- Job: join the port flange of a high-vacuum gauge to the vessel above it, as gas passage and only support.
- Heights are from the flange's seal face, in mm.
- Flange, stainless 304: bore Ø18 H8 from 2.5 to 7.8, ending in a flat hub face of Ø19.
- Vessel floor, stainless 304: bore Ø18 H8 from 32 to 35. Vacuum is above it, air below.
- Four screws with Ø5.1 washers sit under the floor on a 40 mm circle. Stay inside Ø34 there.
- Flow: at least 6 l/s of room-temperature air.
- Load: 150 N sideways at height 132.7. Pressure is 1 bar either way.
- Helium leak below 1×10⁻⁹ mbar·l/s, with no crevice open to the vacuum.
- Bake at 80 °C.
- 3,000 a year.

Flow sets the bore and the side load sets the wall. A 16 mm bore, 32.5 mm long, passes 12.1 × 1.6³/(3.25 + 1.33 × 1.6) = 9 l/s; 12 mm would pass about 4 and fail.

Both neighbours are bored Ø18, so the spigots are Ø17.96 with a wall of 0.98 mm. At the flange weld they see 150 × 130/210 = 93 MPa, against a yield near 205. A 17 mm bore would raise that to 174 MPa.

The neck is turned from 304 tube, which welds to both neighbours without filler. Each spigot runs through its bore and ends flush with the inner face, so both welds are made from the vacuum side and the fit's narrow gap opens only to air. The shoulders stand 24.2 mm apart and set the distance from flange to floor. The body is Ø19, with a Ø20.5 collar over its upper 13 mm that gives the floor a wider seat. The spigot ends have 0.3 mm chamfers as lead-ins.

CAD program (FreeCAD, mm):

```python
"""Neck. Its spigots pass through flange and floor, so that both welds lie on the vacuum side."""

from math import radians, tan
import FreeCAD as App
import Part
from FreeCAD import Vector

KF_D, KF_RIM, KF_TAPER = 55, 3, 15
KF_RECESS = 2.5
EDGE = 0.3  # edge break and lead-in
PLAY = 0.04  # off each welded spigot
NECK_D, COLLAR_D, COLLAR_Z = 19, 20.5, 19
NECK_BORE, SPIGOT_D = 16, 18
HUB_Z = KF_RIM + (KF_D - NECK_D) / 2 * tan(radians(KF_TAPER))
CASE_Z = 32
FLOOR_T = 3


def rim(part, d, z):
    """The circular edge of that diameter at that height."""
    return [e for e in part.Edges if isinstance(e.Curve, Part.Circle)
            and abs(e.Curve.Radius - d / 2) < 0.01 and abs(e.Curve.Center.z - z) < 0.01]


top = CASE_Z + FLOOR_T
spigot, tube, collar = [
    Part.makeCylinder(d / 2, high - low, Vector(0, 0, low))
    for d, low, high in ((SPIGOT_D - PLAY, KF_RECESS, top), (NECK_D, HUB_Z, COLLAR_Z), (COLLAR_D, COLLAR_Z, CASE_Z))
]
neck = spigot.multiFuse([tube, collar])
neck = neck.cut(Part.makeCylinder(NECK_BORE / 2, top + 1)).removeSplitter()
neck = neck.makeChamfer(EDGE, rim(neck, SPIGOT_D - PLAY, KF_RECESS) + rim(neck, SPIGOT_D - PLAY, top))

result = neck
Part.show(result)
```
